- One of 49 identical links of a cable drag chain that bends one way. It carries cables in a clear space of at least 13 × 18 mm.
- Datum: first pivot axis. x runs along the chain, z to the inside of the bend. Second pivot at x = 20 mm.
- End brackets fix the joint: one has 6 mm holes in cheeks 24 mm apart inside; the other has 5.75 mm pins, 27.4 mm over their ends, on cheeks 23.6 mm across.
- Each joint between links stops 0.3° short of straight and at 42° bent.
- A removable crossbar, 13.4 mm long and 2 mm thick, sits at x = 7.3 mm, underside at z = 7.5 mm. Its tongues measure 21.4 mm over their tips. Between them, each end has a notch 5.6 mm wide on top, with 25° flanks.
- Loads: 100 N pull; 0.7 N m against the straight stop.
- Trough 32 mm wide; dry, dusty, 0 to 70 °C.
- 2.45 million a year, joined by hand.

At 2.45 million a year, joints and stops have to come out of the mould finished. The link is injection moulded on end in PA6-GF30, stiff enough for a free run and springy enough to snap.

- **Joint:** 5.75 mm pins on 1.8 mm inner cheeks enter 6 mm holes in 2 mm outer cheeks. At 50 N a side over about 1.3 mm of full contact, they bear at 6.7 MPa. Bevelled pins and ramped noses wedge the cheeks apart.
- **Straight stop:** a heel 3.2 mm behind the pin meets a face tilted 0.3°. The hole sits at 19.875 mm, so the pin bears as the heel closes and play adds no sag.
- **Bend stop:** a tooth inside each outer cheek runs in a notch in the next link's tail.
- **Crossbar seat:** one lug on each side plate, with 25° flanks, centres the bar. Two lips beside it overlap the tongues by 0.7 mm. The lugs stay above the 15 × 20 mm cable space.
- **Draft:** the channel opens 0.5° both ways from x = 7.3 mm, where the tool parts.

The part in build123d (millimetres):

```python
"""Link."""

from math import asin, cos, degrees, radians, sin, sqrt, tan
from build123d import *

pitch = 20
height = 19
inner_width = 20
width = inner_width + 8
bend_radius = 28
swing = degrees(2 * asin(pitch / 2 / bend_radius))
camber = 0.3  # each joint stops this short of straight, so that the loaded free run doesn't sag
wall = 2
floor_z = wall - height / 2
play = 0.2
mould_draft = 0.5
edge_break = 0.3
crown = 0.15  # the link's edges fall away from its parting line, for draft
nose_r = height / 2 - crown
hole_d = 6
pin_play = 0.25
pin_d = hole_d - pin_play
hole_x = pitch - pin_play / 2  # the pin bears as the heel closes, so that play doesn't sag the free run
pin_chamfer = 0.3
pin_bevel = 0.9  # lead-in on the side that carries no pull
pin_slope, pin_slope_z = 12, 0.4  # below this height the pin's end falls away, so that it lies flat on the leaning cheek as it snaps in
pin_sunk = 0.3
dimple_d, dimple_depth = 2.4, 0.5
mouth_y = width / 2 - wall  # inside of the outer cheeks
cheek_y = mouth_y - play  # outside of the inner cheeks
shoulder_x = 4.3
heel = 3.2  # straight stop, behind the pin
heel_r = 0.5  # the corner on which a link rolls off the tray
hub_r = 5.5
tooth_angle = 175  # flank of the radius stop
ramp_length, ramp_depth = 4, 1  # lead-in for the pins
line_r, line_length, line_width, line_depth = 6, 10, 0.8, 0.3  # U-shaped line round the hole
recess_width, recess_depth = 4, 0.4  # sinks the gate marks below the faces that bear
bar_x = 7.3  # middle of bar and lugs, and the link's parting line
bar_length = 13.4
bar_z = height / 2 - wall
seat_play = 0.1  # of the bar on its lugs and under its lips
barb, barb_land = 0.7, 0.2
tongue_y = inner_width / 2 + barb
tongue_tip, hold_angle = 0.8, 10  # the tongue's height at its tip and the slope of its top
lug_y, lug_angle = 7.5, 25  # the lugs' sloping flanks centre the bar and seat it
slot_length = 5.6
ease = 0.5  # edges that the cables pass over
reach = height  # cuts run out this far from a pivot


def polar(r, angle):
    return r * cos(radians(angle)), r * sin(radians(angle))


def shoulder():
    """Room for the nose of the link before, with a flat that clears it at full bend."""
    r = nose_r + play
    low = (shoulder_x, -sqrt(r**2 - shoulder_x**2))
    flat = polar(r, 90 - swing)
    high = (shoulder_x, flat[1] + (flat[0] - shoulder_x) * tan(radians(swing)))
    with BuildSketch() as room:
        with BuildLine():
            ThreePointArc(low, (r, 0), flat)
            Polyline(flat, high, (shoulder_x, reach), (-reach, reach), (-reach, -reach), (shoulder_x, -reach), low)
        make_face()
    return room.sketch


def heel_face(r, angle):
    """Ends of the heel's face, from a hub of radius r outward, turned about the pivot."""
    return [Vector(-heel, z).rotate(Axis.Z, angle) for z in (-sqrt(r**2 - heel**2), -reach)]


def notch(relief=0):
    """Cut in the inner cheek's tail: the heel stops the joint straight, the upper flank at full bend"""
    low, foot = heel_face(hub_r, relief)
    flank = tooth_angle - swing
    with BuildSketch() as cut:
        with BuildLine():
            ThreePointArc(low, (-hub_r, 0), polar(hub_r, flank))
            Polyline(polar(hub_r, flank), polar(reach, flank), (-reach, -reach), foot, low)
        make_face()
    return cut.sketch


def seat():
    """Room for the next link's inner cheek; it leaves the tooth that runs in the notch and the cambered face for the heel"""
    r, hub = nose_r + play, hub_r + play
    low, foot = heel_face(hub, camber)
    flat = polar(r, 90 + swing)
    high = (-shoulder_x, flat[1] - (flat[0] + shoulder_x) * tan(radians(swing)))
    with BuildSketch() as room:
        with BuildLine():
            RadiusArc(low, polar(hub, tooth_angle), hub)
            Line(polar(hub, tooth_angle), polar(r, tooth_angle))
            RadiusArc(polar(r, tooth_angle), flat, r)
            Polyline(flat, high, (-shoulder_x, reach), (reach, reach), (reach, -reach), foot, low)
        make_face()
    return room.sketch


def pins():
    """Both pivot pins, with chamfered and dimpled ends and a bevel on the side that goes in first."""
    end, r = width / 2 - pin_sunk, pin_d / 2
    with BuildPart() as pair:
        with BuildSketch():
            Polygon((0, cheek_y), (r, cheek_y), (r, end - pin_chamfer), (r - pin_chamfer, end), (dimple_d / 2, end),
                    (dimple_d / 2 - dimple_depth, end - dimple_depth), (0, end - dimple_depth), align=None)
        revolve(axis=Axis.Y)
        split(bisect_by=Plane((-r, end - pin_bevel, 0), z_dir=(1, -1, 0)))
        split(bisect_by=Plane((0, end, pin_slope_z), z_dir=(0, -1, tan(radians(pin_slope)))))
        mirror(about=Plane.XZ)
    return pair.part


def plan(*corners):
    """An outline that is symmetric about the chain's middle, from its corners (x, y) on one side."""
    with BuildSketch() as outline:
        Polygon(*[(x, -y) for x, y in corners], *reversed(corners), align=None)
    return outline.sketch


def bevels(z, across, *ends):
    """Cuts that ease a floor's ends, so that they don't chafe the cables"""
    with BuildPart() as cuts:
        with BuildSketch(Plane.XZ):
            with Locations([(x, z) for x in ends]):
                RegularPolygon(ease, 4)
        extrude(amount=across / 2, both=True)
    return cuts.part


def tongue_top(y):
    """Height of a tongue's sloping top above the crossbar's underside."""
    return tongue_tip + (tongue_y - y) * tan(radians(hold_angle))


def lug_section(low, high, gap):
    """The crossbar's notch between two heights above its underside, less a gap at each flank."""
    with BuildSketch() as section:
        with Locations((0, low)):
            Trapezoid(slot_length + 2 * ((wall - low) * tan(radians(lug_angle)) - gap), high - low, 90 - lug_angle, align=(Align.CENTER, Align.MIN))
    return section.sketch


with BuildPart() as link:
    with BuildSketch(Plane.XZ):
        with BuildLine():
            Polyline((0, nose_r), (bar_x, height / 2), (pitch, nose_r))
            ThreePointArc((pitch, nose_r), (pitch + nose_r, 0), (pitch, -nose_r))
            Polyline((pitch, -nose_r), (bar_x, -height / 2), (-heel, -nose_r), (-nose_r, 0))
            RadiusArc((-nose_r, 0), (0, nose_r), nose_r)
        make_face()
    extrude(amount=width / 2, both=True)

    # Pin end: inner cheeks with their stop notches
    with BuildSketch(Plane.XZ.offset(cheek_y), Plane.XZ.offset(-width / 2)):
        add(shoulder())
    extrude(amount=width / 2 - cheek_y, mode=Mode.SUBTRACT)
    with BuildSketch(Plane.XZ):
        add(notch())
    extrude(amount=width / 2, both=True, mode=Mode.SUBTRACT)
    fillet(link.edges().filter_by(Axis.Y).sort_by_distance((-heel, 0, -nose_r))[0], heel_r)
    chamfer([e for e in link.edges() if abs(e.center().Y) > width / 2 - 0.01], edge_break)
    add(pins())

    # Hole end: outer cheeks, drafted inside and ramped at the nose
    ramp_x = pitch + nose_r - ramp_length
    ramp_y = mouth_y + (ramp_x - pitch / 2) * tan(radians(mould_draft))
    with BuildPart(mode=Mode.SUBTRACT):
        with BuildSketch(Plane.XZ):
            with Locations((pitch, 0)):
                add(seat())
        extrude(amount=width / 2, both=True)
        with BuildSketch():
            add(plan((pitch / 2, mouth_y), (ramp_x, ramp_y), (ramp_x + 2 * ramp_length, ramp_y + 2 * ramp_depth)))
        extrude(amount=reach, both=True, mode=Mode.INTERSECT)
    with BuildSketch(Plane.XZ):
        with Locations((hole_x, 0)):
            Circle(hole_d / 2)
    extrude(amount=width / 2, both=True, mode=Mode.SUBTRACT)
    with BuildSketch(Plane.XZ.offset(width / 2), Plane.XZ.offset(line_depth - width / 2)):
        with BuildLine():
            bow = CenterArc((pitch, 0), line_r, -90, 180)
            Line(bow @ 0, bow @ 0 - (line_length, 0))
            Line(bow @ 1, bow @ 1 - (line_length, 0))
        trace(line_width=line_width)
    extrude(amount=-line_depth, mode=Mode.SUBTRACT)

    # Cable channel and a flute for the gate, drafted both ways from the parting line; the floor's ends are eased
    with BuildSketch(Plane.YZ.offset(bar_x)):
        with Locations((0, wall)):
            RectangleRounded(inner_width, height, ease)
        with Locations((0, recess_depth - height / 2)):
            RectangleRounded(recess_width, wall, ease, align=(Align.CENTER, Align.MAX))
    extrude(amount=reach, both=True, taper=-mould_draft, mode=Mode.SUBTRACT)
    add(bevels(floor_z, inner_width - 2 * ease, -heel, pitch - heel), mode=Mode.SUBTRACT)

    # Rebates for the crossbar's tongues, on both sides of the lugs' roots
    rebate_y = tongue_y + seat_play
    with BuildPart(mode=Mode.SUBTRACT):
        with BuildSketch(Plane.YZ.offset(bar_x)):
            with Locations((0, bar_z + wall)):
                Rectangle(2 * rebate_y, 2 * wall)
        extrude(amount=reach, both=True, taper=-mould_draft)
        with BuildSketch(Plane.XZ):
            with Locations((bar_x, bar_z)):
                add(lug_section(-ease, wall - play, seat_play))
        extrude(amount=width / 2, both=True, mode=Mode.SUBTRACT)

    # Lips over the tongues, with a lead-in on top
    root_y = rebate_y + ease
    root_z, lip_z = (bar_z + tongue_top(y) + seat_play for y in (root_y, inner_width / 2))
    with BuildSketch(Plane.YZ.offset(bar_x)):
        Polygon((root_y, root_z), (root_y, nose_r), (rebate_y, nose_r), (inner_width / 2, lip_z + barb_land), (inner_width / 2, lip_z), align=None)
        mirror(about=Plane.YZ)
    extrude(amount=bar_length / 2, both=True, taper=mould_draft)

    # Lugs in the crossbar's notches, flush with its underside; the screwdriver bears on them
    with BuildSketch(Plane.XZ.offset(lug_y), Plane.XZ.offset(-root_y)) as lug:
        with Locations((bar_x, bar_z)):
            add(lug_section(0, wall - play, seat_play))
        fillet(lug.vertices(), ease)
    extrude(amount=root_y - lug_y)

result = link.part
```
